Design the housing that forms the pouring mould and outer wall of a 480 V panel relay, 50,000 a year, in a UL 94 V-0 material for use at 75 °C. Heights are from the heat sink and positions from the relay's centre: it seals onto a 42.6 x 55.6 x 2 mm metal baseplate, which alone may touch the sink, and leaves driver access from above to two M4 screws with 9 mm washers at y = ±23.8 mm. It is lowered over a finished 40 x 52 mm circuit board, underside at 8.4 mm, whose end cut-outs are 15.8 mm wide and reach in to y = ±15.6; resin is then poured from above to 16.8 mm and climbs 1 mm at the walls, while terminal plates later overhang at 19.8 mm.

The board must pass in from below and the resin from above, so the case is a ring open at both ends. That also suits a mould with a straight pull. Glass-filled PBT in a V0 grade takes the heat and the flame rating.

Walls are 1.2 mm with 0.5° of draft. The rim at 18 mm stands just above the climbing resin and below the terminal plates. A U notch in each end, 12.4 mm wide at the foot and 12.1 mm at the rim, clears the 9 mm washers, and its wall passes inside the board's cut-out.

At the foot, a step of 43 x 56 mm takes the baseplate with 0.2 mm of play a side. An inner land rests on the plate's edge and carries the sealing bead; it leaves a 40.9 x 53.9 mm opening, enough for the board. The skirt outside the step stops 0.3 mm above the sink, so the baseplate bears alone.

The model, in CadQuery:

```python
"""Case."""

from math import radians, tan
import cadquery as cq

BASE_L, BASE_T = 55.6, 2
BASE_W, BASE_R = 42.6, 1  # inside the skirt of the case
CASE_W, CASE_L, CASE_TOP, CASE_R = 44.7, 57.7, 18, 0.6
CASE_FOOT = 0.3  # the baseplate stands proud, so that it alone bears on the sink
WALL, DRAFT, INNER_R, ROOT_R = 1.2, 0.5, 0.4, 0.3
NOTCH_W, NOTCH_Y = 12.4, 23.5
BASE_PLAY = 0.2  # a side
SEAT_W = 0.7  # sealing land on the baseplate, which passes over the soldered board


def rounded_rect(width, length, corner_r):
    """A rectangle with rounded corners."""
    return cq.Sketch().rect(width, length).vertices().fillet(corner_r)


def case_form(inset, bottom, top, corner_r=INNER_R):
    """The case's drafted shape between two heights, set in from its outside."""
    inset -= (bottom - CASE_FOOT) * tan(radians(DRAFT))
    notch_w = NOTCH_W + 2 * inset
    plane = cq.Workplane("XY", origin=(0, 0, bottom))
    notches = (
        plane.pushPoints([(0, -CASE_L / 2), (0, CASE_L / 2)])
        .slot2D(CASE_L - 2 * NOTCH_Y + notch_w, notch_w, 90)
        .extrude(top - bottom, taper=DRAFT)
    )
    return (
        cq.Workplane("XY", origin=(0, 0, bottom))
        .placeSketch(rounded_rect(CASE_W - 2 * inset, CASE_L - 2 * inset, corner_r))
        .extrude(top - bottom, taper=-DRAFT)
        .cut(notches)
    )


def case_room(top):
    """The hollow of the case, from the baseplate up to a height."""
    opening = (
        cq.Workplane("XY", origin=(0, 0, BASE_T))
        .placeSketch(rounded_rect(CASE_W - 2 * (WALL + SEAT_W), CASE_L - 2 * (WALL + SEAT_W), INNER_R))
        .extrude(WALL)
    )
    land = (  # sealing land
        cq.Workplane("XY", origin=(0, 0, BASE_T))
        .rect(CASE_W, CASE_L)
        .extrude(WALL)
        .cut(opening)
    )

    def at_root(edge):
        """Whether an edge lies where the outer walls meet the sealing land."""
        c = edge.Center()
        return (abs(c.z - BASE_T - WALL) < 0.01
                and max(abs(c.x) - CASE_W / 2, abs(c.y) - CASE_L / 2) > -WALL - ROOT_R)

    return case_form(WALL, BASE_T, top).cut(land).edges().filter(at_root).fillet(ROOT_R)


# step for the baseplate
step = (
    cq.Workplane("XY", origin=(0, 0, BASE_T))
    .placeSketch(rounded_rect(BASE_W + 2 * BASE_PLAY, BASE_L + 2 * BASE_PLAY, BASE_R))
    .extrude(-BASE_T, taper=-DRAFT)
)

result = case_form(0, CASE_FOOT, CASE_TOP, CASE_R).cut(case_room(CASE_TOP)).cut(step)
```
